- Base of a demolition robot's slewing turret; 150 a year. Datum: slewing axis, x along the arm.
- Below: bearing inner ring, 345 outside, 270 bore, twelve M12 screws from below on 310, first at 0°. Sixteen outer-ring screws on 395, first at 11.25°, need a tool from above.
- Gear guard welded below, outer radius 323.
- Two arm lugs welded on top; tilt 6 kN·m.
- Slew motor: 82.55 spigot at radius 267.5, 124°; two M12, 106.4 apart tangentially.
- Passing through: hoses, 200 x 44 at (0, -94); drain grommet, 28 hole, (51.5, 89); M25 gland (-70, 92); two 22 bushes (±35, 0).
- M8: x -205/97, y -220/-186; (±114, -94); (40, -128); x 236/266, y ±112.
- M6: x 27/142, y 168/218.
- A tank hatch must lift past, beyond x 232, 200 wide.

One 19 mm S355 disc carries everything. At 326 mm radius it leaves a 3 mm ledge for welding the gear guard. The laser cuts the outline, the hose slot and the notch for the tank's hatch; threads and close holes follow by drilling.

The bearing needs a flat seat, and welding on the lugs warps the plate. So a ring-shaped recess, 3.2 mm deep, is milled into the underside after welding. Its 345.1 mm outer edge centres the bearing's inner ring, so the screws do not have to.

Above the recess 15.9 mm is left for the M12 threads, 1.3 diameters. The tilt pulls on the worst screw with 4 x 6,000 / (12 x 0.31) = 6.5 kN.

Sixteen 20 mm holes over the outer screw circle let each screw and its key through, so the ring can be fastened and re-tightened with the turret in place.

The part in CadQuery (millimetres):

```python
"""Turret plate."""

import math
import cadquery as cq

T16 = 15.88
T19 = 19.05
SPOT_FACE = 3
ELBOWS = {"Elbow": {10: 10.5, 14: 14, 16: 16.5, 22: 21.5}, "Long elbow": {10: 38, 14: 60, 22: 66}}  # banjo elbows by thread: from the port's face to the hose's axis
GLAND = 25
MODULE = 5
RING_TEETH = 90
PINION_TEETH = 17
PINION_ANGLE = 124
RING_Z = 465
RING_H = 40
RING_STEP = 10
RACE_D = 345
OUTER_PCD = 395
INNER_PCD = 310
RING_BOLTS = 16
RING_PILOT = RACE_D + 0.1
RECESS_BORE = 262
PINION_R = MODULE * (RING_TEETH + PINION_TEETH) / 2
ACCESS_HOLE = 20
SLEW_PILOT = 82.55
SLEW_BOLTS = 106.4
TURRET_Z, TURRET_R = RING_Z + RING_H + RING_STEP, 326
TURRET_TOP = TURRET_Z + T16
TURRET_UNDER = TURRET_TOP - T19
HATCH_NOTCH = ((232, TURRET_R + 30), (-100, 100), 20)  # slewed over the tank's hatch, it lets this out
NOTCH_LID_SCREWS = [(x, y) for x in (236, 266) for y in (-112, 112)]
ROTOR_D = 92
HOSE_SLOT = (200, 44)
HOSE_SLOT_Y = -94
ROTOR_PORT_Z, DRAIN_GROMMET = 489, (28, 20)
ROTOR_HOSES = {"pressure": (-54, 22, 13, 20), "return": (-126, 22, -20, 20), "load sensing": (-90, 14, -15, 8), "drain": (60, 14, 0, 12)}  # angle, thread, lean from upright, diameter
BOOT_SCREWS = [(-114, HOSE_SLOT_Y), (40, -128), (114, HOSE_SLOT_Y)]
UNION_DOGS = 70
DOG_BUSH = 22
SLIP_RING_OUT = (-70, 92, ROTOR_PORT_Z)
VALVE_X = -54
VALVE_FOOT_X = 151
VALVE_FEET = [(VALVE_X + side * VALVE_FOOT_X, y) for side in (-1, 1) for y in (-220, -186)]
CONTROL_AT = (72, 190)
CONTROL_FEET = [(x, y) for x in (-45, 70) for y in (-22, 28)]


def polar(radius, angle):
    return (radius * math.cos(math.radians(angle)), radius * math.sin(math.radians(angle)))


def both(size):
    return (-size, size)


PINION_AT = polar(PINION_R, PINION_ANGLE)
SLEW_MOTOR_BOLTS = [(PINION_AT[0] + x, PINION_AT[1] + y) for x, y in (polar(r, PINION_ANGLE + 90) for r in both(SLEW_BOLTS / 2))]
BUFFERS = [(CONTROL_AT[0] + x, CONTROL_AT[1] + y) for x, y in CONTROL_FEET]

# Where the upright drain hose from the union's rotor comes up through the turret's plate.
drain_angle, drain_thread = ROTOR_HOSES["drain"][:2]
DRAIN_AT = polar(ROTOR_D / 2 - SPOT_FACE + ELBOWS["Long elbow"][drain_thread], drain_angle)

(notch_x0, notch_x1), (notch_y0, notch_y1), notch_radius = HATCH_NOTCH
notch = (
    cq.Workplane("XY")
    .center((notch_x0 + notch_x1) / 2, (notch_y0 + notch_y1) / 2)
    .rect(notch_x1 - notch_x0, notch_y1 - notch_y0)
    .extrude(T19)
    .edges("|Z")
    .fillet(notch_radius)
)

recess = (
    cq.Workplane("XY")
    .circle(RING_PILOT / 2)
    .circle(RECESS_BORE / 2)
    .extrude(TURRET_Z - TURRET_UNDER)
)

base = (
    cq.Workplane("XY", origin=(0, 0, T19))
    .circle(TURRET_R)
    .extrude(-T19)
    .pushPoints([(0, HOSE_SLOT_Y)])
    .slot2D(*HOSE_SLOT)
    .cutBlind(-T19)
    .cut(notch)
    .polarArray(INNER_PCD / 2, 0, 360, 12)
    .hole(12)
    .polarArray(OUTER_PCD / 2, 180 / RING_BOLTS, 360, RING_BOLTS)
    .hole(ACCESS_HOLE)
    .pushPoints([SLIP_RING_OUT[:2]])
    .hole(GLAND)
    .pushPoints([(x, 0) for x in both(UNION_DOGS / 2)])
    .hole(DOG_BUSH)
    .pushPoints([DRAIN_AT])
    .hole(DRAIN_GROMMET[0])
    .pushPoints([PINION_AT])
    .hole(SLEW_PILOT + 0.2)
    .pushPoints(SLEW_MOTOR_BOLTS)
    .hole(12)
    .pushPoints(VALVE_FEET + NOTCH_LID_SCREWS + BOOT_SCREWS)
    .hole(8)
    .pushPoints(BUFFERS)
    .hole(6)
    .cut(recess)
)

result = base
```
